This is the upper half of a motor controller's box, on a drone's arm in the wash of the propeller. It has to shed the board's heat, about 30 W in hover by estimate, and keep hose water out.

Datum: centre of its lower rim, x towards the motor. It closes on a flat floor of 158 x 64 mm with a sheet seal; M4 screws come down at x -52 and 42, y ±36. The board, 150 x 56 x 2 mm, has 3.2 mm holes at x -42 and 70, y ±23.5, and brass posts, 35 mm long, that point down through the floor. Its upper face is the hot one.

Signal lamps on that face shine up at x -61. A clear lens with a foot of 28 x 56 mm goes over them, bedded in silicone sealant and held by two M3 screws 48 mm apart across the arm. 40,000 a year.

The heat leaves the board's upper face, so the cap itself is the heat sink. It is die-cast in A380, 24.5 mm high, with 1.8 mm walls and a 2.5 mm roof. The board hangs from four bosses, 0.8 mm under the roof, which leaves room for a 1 mm thermal pad squeezed by a fifth.

Outside, six fins 4.5 mm high and 112 mm long run along the arm. They taper by 5° so that they leave the die.

A wider foot, 158 × 64 mm, gives the seal a rim to bear on, and four ears take the floor's screws outside the sealed area. For the lamps, a window goes right through the roof. It sits in a pad raised by 4.5 mm, level with the fins, which gives the lens a flat seat. Roof and pad are 7 mm thick together. The lens's two holes are drilled 5 mm deep, and the drill's tip takes 0.75 mm more, so 1.25 mm of metal shuts them off from the box and no water can creep in along the screws. On a pad of 1.5 mm the same holes would break through by 1.75 mm. Their threads are 4 mm deep, and the screws may reach in no further. The window flares from 13.5 × 27.5 mm inside to 20 × 34 mm outside, so that the thick pad doesn't hem in the light. Four hollows under the pad spare the casting thick lumps, in which pores would form. The board's and lens's threads are cut after casting; the ears' holes are cast.

The part in CadQuery (millimetres):

```python
"""Controller case. A finned die-cast cap; the board lies against its roof on a thermal pad."""

import cadquery as cq

SIDES = (-1, 1)
PITCH = {3: 0.5, 4: 0.7, 5: 0.8, 6: 1, 8: 1.25, 10: 1, 14: 1.5, 16: 1.5, 25: 1.5, 36: 1.5, 115: 4}

ESC_L = 156
ESC_W = 62
ESC_H = 24.5
ESC_ROOF = 2.5
ESC_SCREWS = [(x, s * 36) for x in (-52, 42) for s in SIDES]
ESC_POSTS = [(x, s * 23.5) for x in (-42, 70) for s in SIDES]
PAD_GAP = 0.8
LENS_X, LENS_Z, LENS_EARS = -61, ESC_H + 4.5, 24  # high enough for the lens's screw holes to end in the metal


def XY(z=0):
    return cq.Workplane("XY", origin=(0, 0, z))


def down(z):
    """A workplane at height z that faces down."""
    return cq.Workplane(cq.Plane(origin=(0, 0, z), xDir=(1, 0, 0), normal=(0, 0, -1)))


def oblong(w, h, r, spots=((0, 0),)):
    """Rectangles with rounded corners, one at each spot."""
    return cq.Sketch().push(list(spots)).rect(w, h).reset().vertices().fillet(r)


def tapped(m, depth):
    """The cutter of a tapped hole; it goes in along -z from the origin."""
    d = round(m - PITCH[m], 2)
    end = depth + 2 * PITCH[m]
    return (
        cq.Workplane("XZ")
        .polyline([(0, 0.5), (m / 2, 0.5), (m / 2, -depth), (d / 2, -depth), (d / 2, -end), (0, -end - 0.3 * d)])
        .close()
        .revolve(360, (0, 0), (0, 1))
    )


ESC_BOARD_Z = ESC_H - ESC_ROOF - PAD_GAP
machined = True

# shell with its flange and screw ears
case = XY().placeSketch(oblong(ESC_L, ESC_W, 6)).extrude(ESC_H, taper=1.5).faces(">Z").edges().fillet(2)
case = case.union(XY().placeSketch(oblong(ESC_L + 2, ESC_W + 2, 7)).extrude(7, taper=1.5))
ears = [(x, y - 1.5 if y > 0 else y + 1.5) for x, y in ESC_SCREWS]
case = case.union(XY().placeSketch(oblong(13, 15, 5, ears)).extrude(4, taper=3))
cavity = (
    XY()
    .placeSketch(oblong(ESC_L - 3.6, ESC_W - 3.6, 4.2))
    .extrude(ESC_H - ESC_ROOF, taper=2)
    .faces(">Z")
    .edges()
    .fillet(0.9)
)
case = case.cut(cavity)

# fins, board posts and screw holes
fins = [(16, y) for y in range(-15, 16, 6)]
case = case.union(XY(ESC_H).placeSketch(oblong(112, 2.4, 1.1, fins)).extrude(4.5, taper=5))
case = case.union(XY(ESC_H - 0.5).pushPoints(ESC_POSTS).circle(7.5 / 2).extrude(5.2, taper=5))
case = case.union(XY(ESC_BOARD_Z).pushPoints(ESC_POSTS).circle(6 / 2).extrude(PAD_GAP + 0.2, taper=-10))
case = case.cut(down(4).pushPoints(ESC_SCREWS).circle(5 / 2).extrude(4, taper=3))

# lens seat and window
case = case.union(XY(ESC_H).placeSketch(oblong(28, 56, 5, [(LENS_X, 0)])).extrude(LENS_Z - ESC_H, taper=3))
case = case.cut(
    down(LENS_Z).placeSketch(oblong(20, 34, 5, [(LENS_X, 0)])).extrude(LENS_Z - ESC_H + ESC_ROOF, taper=25)
)
hollows = [(LENS_X + a * 8, b * 22.5) for a in SIDES for b in SIDES]
case = case.cut(
    XY(ESC_H - ESC_ROOF).placeSketch(oblong(7, 6, 1, hollows)).extrude(LENS_Z - ESC_H, taper=3)
)  # hollows beside the lens's screws keep the metal even

if machined:
    post_hole = tapped(3, 5).rotate((0, 0, 0), (1, 0, 0), 180)
    for x, y in ESC_POSTS:
        case = case.cut(post_hole.translate((x, y, ESC_BOARD_Z)))
    for s in SIDES:
        case = case.cut(tapped(3, 4).translate((LENS_X, s * LENS_EARS, LENS_Z)))

result = case
```
